- Purpose: close the window of a machine door, so that people can watch the work but not reach it.
- Door: 1.5 mm painted steel sheet with an opening 530 mm wide and 600 mm high, corner radius 120 mm. Datum: the opening's centre, on the sheet's rear face.
- The pane sits against that rear face. The flat steel there is free for 70 mm all round the opening, and 20 mm deep.
- No screw heads or frame may show from outside.
- Load: somebody leaning on the middle with 200 N from outside. The pane may bow up to 40 mm.
- Indoors, wiped clean each shift, away from the hot zone.
- Yearly need: 360.

Acrylic is clear, wipes clean and cuts with a polished edge on a laser. At 360 a year a laser needs no tooling, and the flat shape needs no second step.

The pane is 570 x 640 mm, so it laps the steel by 20 mm on every side. Its corner radius of 140 mm is concentric with the opening's 120 mm, which keeps the lap equal round the corners. The lap gives about 42,000 mm² for glazing tape, so nothing shows outside. Leaning pulls on the tape with 200 / 42,000 = 0.005 MPa on average; peeling at the edge is still to be tested.

The sheet is 5 mm thick and weighs 2.1 kg. Thin-plate bending puts the bow under 200 N at about 20 mm, within the 40 allowed. The acrylic is tinted blue.

The part in OpenSCAD (millimetres):

```openscad
// Window pane. Tinted pane, taped behind the door's face.

$fn = 192;

window_w = 530;
window_h = 600;
window_r = 120;
window_pane = [window_w + 40, 5, window_h + 40];

module rounded_rectangle(wide, high, radius) {
    offset(r = radius)
        square([wide - 2 * radius, high - 2 * radius], center = true);
}

translate([0, window_pane.y, 0])
    rotate([90, 0, 0])
        linear_extrude(height = window_pane.y)
            rounded_rectangle(window_pane.x, window_pane.z, window_r + 20);
```
